The dust bin of a robot vacuum has a lid that the owner opens with a fingernail. Air leaking in past the lid costs suction, so the joint needs a seal.
- Bin opening: 109.4 × 84.4 mm inside, corner radius 2.2 mm, with a small chamfer at the mouth.
- The lid has a plug that enters the opening, 103.6 × 78.6 mm and 3 mm high, with a tapered end below. The seal stays on this plug when the lid is off.
- Inside pressure is up to 20 kPa below the room's.
- Two small catches hold the lid, so closing it must take little force.
- Fine dust, and rinsing under the tap.
- The yearly need is 300,000.

The opening's edge is some 384 mm long. A solid cord squeezed all round it would push hard against two small catches, so the seal works with a thin fin that only bends.

A band, 1.2 mm thick and 3 mm high, sits round the plug. It is moulded 0.1 mm smaller on each side, but that alone would not hold it: the stretch is only 0.2%, a pull of some 0.02 N in the band, and a silicone ring of this size scatters by more. The seal could slip off when the lid is opened. So the band is glued to the plug all round, with silicone adhesive on the lid's primed ABS, and a worn seal is replaced together with its lid. From the band's lower edge a fin 0.8 mm thick reaches out to 0.5 mm beyond the bin's wall. As the lid closes, the fin folds up against the wall and follows its draft and small errors. It stands out 2.3 mm from the band into a gap of 1.7 mm, so its tip must rise about √(2.3² − 1.7²) = 1.5 mm, and the lid is 2.2 mm above it. At the band's middle the fin would have only 1.1 mm; its tip would jam under the lid and push against the catches.

Silicone stays soft and stands rinsing. The seal is pressed in a heated mould as one closed ring, so there is no joint to leak at a corner.

The model, in CadQuery:

```python
"""Bin seal."""

import cadquery as cq

SEAL_GAP, SEAL_BAND, SEAL_FIN, SEAL_BITE = 3, 1.2, 0.8, 0.5  # a fin seal: the gap between plug and wall, its band, its fin, and how far the wall bends that
BIN_REAR = -94
BIN_FRONT = 19
BIN_HALF = 44
BIN_WALL = 1.8
BIN_SEAL_H = 3


def bin_wall(inset, height):
    by = BIN_WALL + inset
    return (
        cq.Workplane("XY", origin=((BIN_REAR + BIN_FRONT) / 2, 0, 0))
        .rect(BIN_FRONT - BIN_REAR - 2 * by, 2 * (BIN_HALF - by))
        .extrude(height)
        .edges("|Z")
        .fillet(max(2.2 - inset, 0.8))
    )


length = BIN_SEAL_H

# the band, glued to the lid's plug
band = bin_wall(SEAL_GAP - SEAL_BAND, length).cut(bin_wall(SEAL_GAP, length))

# the fin, at the lower edge, so that it has room to fold up under the lid
fin = bin_wall(-SEAL_BITE, SEAL_FIN).cut(bin_wall(SEAL_GAP - SEAL_BAND / 2, SEAL_FIN))

result = band.union(fin, clean=True)
```
